- Closes the rear of a hull and carries the electronics; it comes off for service.
- Datum: the hull's axis and its flange face.
- Hull side: bore 84 mm, 15 mm deep; flange 110 mm across and 5 mm thick, with twelve 3.4 mm holes on a 103 mm circle. A 3 mm dowel stands 3 mm proud on that circle, midway between two holes, 75 degrees up from the right-hand hole on the horizontal, seen from behind.
- Inside: a tray on two M4 screws, 24 mm either side and 7 mm up; a heat block on three M4 screws at −24, 0 and 24 mm, 19 mm down, giving off 30 W. Only one hull has the block, but both use the same cap.
- Outside: one M14 × 1 fitting, 26 mm up, with a 22 mm sealing ring.
- 0.8 MPa outside, fresh or sea water.
- 240 a year.

Water at 0.8 MPa presses the cap on with about 5.3 kN, so the bolts only have to hold it in air. The seals matter more, and there are two. A 79 × 3 ring on the spigot is squeezed 22 % in the bore. A 90 × 2 ring in the face, inside the bolt circle, keeps water out of the bore's gap.

The cap is turned from 6061-T6, which leads the 30 W to the water. The spigot is 83.9 mm across and 13 long; with the 7 mm crown the middle is 20 mm thick. Pressure doesn't need that, but the blind M4 holes do: drilled 12 deep, they leave 8 mm of solid metal toward the water. The rim is only 4 mm, enough under the bolt heads.

A 3.4 mm hole for the dowel lets the cap on one way only, with its tray level. Two M3 threads in the rim take two of the cap's own bolts, which push it off against the seals' grip.

The part in FreeCAD (millimetres):

```python
"""Hull cap."""

import math
import FreeCAD as App
import Part
from FreeCAD import Vector

FLANGE_D = 110
MOUTH_D = 84
CAP_BOLTS = 12
CAP_BOLT_CIRCLE = 103
CAP_RIM = 4
CAP_SPIGOT, CAP_CROWN_D, CAP_CROWN = 13, 92, 7
CAP_GROOVE_AT, CAP_GROOVE_W, CAP_GROOVE_D = 5, 4, 79.3  # O-ring 79 x 3
FACE_GROOVE_D, FACE_GROOVE_W, FACE_GROOVE_DEEP = 92, 2.8, 1.5  # O-ring 90 x 2
CAP_PORT_UP = 26
CAP_JACK_TURN = 15
CAP_DOWEL_TURN = 75
WIDE_PORT, WIDE_PORT_DEEP = 14, 12  # M14 x 1 port for the tether socket or the depth sensor
FINE = 1
SLIP = 0.05
EDGE = 0.5
TRAY_SCREW_X, TRAY_SCREW_UP = 24, 7
SINK_SCREWS = (-24, 0, 24)
SINK_SCREW_DOWN = 19
CLEAR = {2: 2.4, 2.5: 2.9, 3: 3.4, 4: 4.5, 5: 5.5, 6: 6.6}
COARSE = {2: 0.4, 2.5: 0.45, 3: 0.5, 4: 0.7, 5: 0.8, 6: 1, 10: 1.5}


def sin(degrees):
    return math.sin(math.radians(degrees))


def cos(degrees):
    return math.cos(math.radians(degrees))


Z = Vector(0, 0, 1)
SIDES = (1, -1)


def outline(*points):
    """A closed face in the XZ plane."""
    corners = [Vector(x, 0, z) for x, z in points]
    return Part.Face(Part.makePolygon(corners + corners[:1]))


def ring(outer, inner, height):
    return Part.makeCylinder(outer / 2, height).cut(Part.makeCylinder(inner / 2, height))


def hole(d, mouth, into, depth, tap_depth=0, pitch=None):
    """A hole from its mouth; with tap_depth, d is its thread."""
    pitch = pitch or COARSE.get(d)
    thread = {"tap": d, "tap_depth": tap_depth, "d": round(d - pitch, 2)} if tap_depth else {}
    return {"d": d, "at": Vector(*mouth), "along": into, "depth": depth, **thread}


def drill(shape, holes):
    for each in holes:
        shape = shape.cut(Part.makeCylinder(each["d"] / 2, each["depth"], each["at"], each["along"]))
        if "tap" in each:
            shape = shape.cut(Part.makeCylinder(each["tap"] / 2, each["tap_depth"], each["at"], each["along"]))
    return shape


def circle_of(d, count, first=0):
    return [(d / 2 * cos(first + 360 * k / count), d / 2 * sin(first + 360 * k / count)) for k in range(count)]


def groove(r, root, start, wide):
    return [(r, start), (root, start), (root, start + wide), (r, start + wide)]


CAP_DOWEL = circle_of(CAP_BOLT_CIRCLE, 1, CAP_DOWEL_TURN)[0]  # lets the cap on only with its tray level
CAP_TRAY_HOLES = [hole(4, (s * TRAY_SCREW_X, TRAY_SCREW_UP, -CAP_SPIGOT), Z, 12, 9) for s in SIDES]
CAP_SINK_HOLES = [hole(4, (x, -SINK_SCREW_DOWN, -CAP_SPIGOT), Z, 12, 9) for x in SINK_SCREWS]
CAP_PORT_HOLES = [hole(WIDE_PORT, (0, CAP_PORT_UP, CAP_CROWN), -Z, CAP_CROWN + CAP_SPIGOT + 3, WIDE_PORT_DEEP, FINE)]
CAP_JACKS = circle_of(CAP_BOLT_CIRCLE, 2, CAP_JACK_TURN)  # two of its own bolts, screwed in here, press the cap off


def cap_section():
    r, rim, crown = MOUTH_D / 2 - SLIP, FLANGE_D / 2, CAP_CROWN_D / 2
    inside = [(0, -CAP_SPIGOT), (r - 1, -CAP_SPIGOT), (r, 2 - CAP_SPIGOT), *groove(r, CAP_GROOVE_D / 2, -CAP_GROOVE_AT - CAP_GROOVE_W, CAP_GROOVE_W), (r, 0)]
    outside = [(rim - EDGE, 0), (rim, EDGE), (rim, CAP_RIM - EDGE), (rim - EDGE, CAP_RIM), (crown, CAP_RIM), (crown - 4, CAP_CROWN), (0, CAP_CROWN)]
    return outline(*inside, *outside)


cap = cap_section().revolve(Vector(0, 0, 0), Z, 360)
cap = cap.cut(ring(FACE_GROOVE_D + FACE_GROOVE_W, FACE_GROOVE_D - FACE_GROOVE_W, FACE_GROOVE_DEEP))
cap = drill(cap, [hole(CLEAR[3], (x, y, CAP_RIM), -Z, CAP_RIM) for x, y in circle_of(CAP_BOLT_CIRCLE, CAP_BOLTS)])
cap = drill(cap, CAP_TRAY_HOLES + CAP_SINK_HOLES + CAP_PORT_HOLES)
cap = drill(cap, [hole(3, (x, y, CAP_RIM), -Z, CAP_RIM, CAP_RIM) for x, y in CAP_JACKS])
cap = drill(cap, [hole(CLEAR[3], (*CAP_DOWEL, CAP_RIM), -Z, CAP_RIM)])

result = cap
Part.show(result)
```
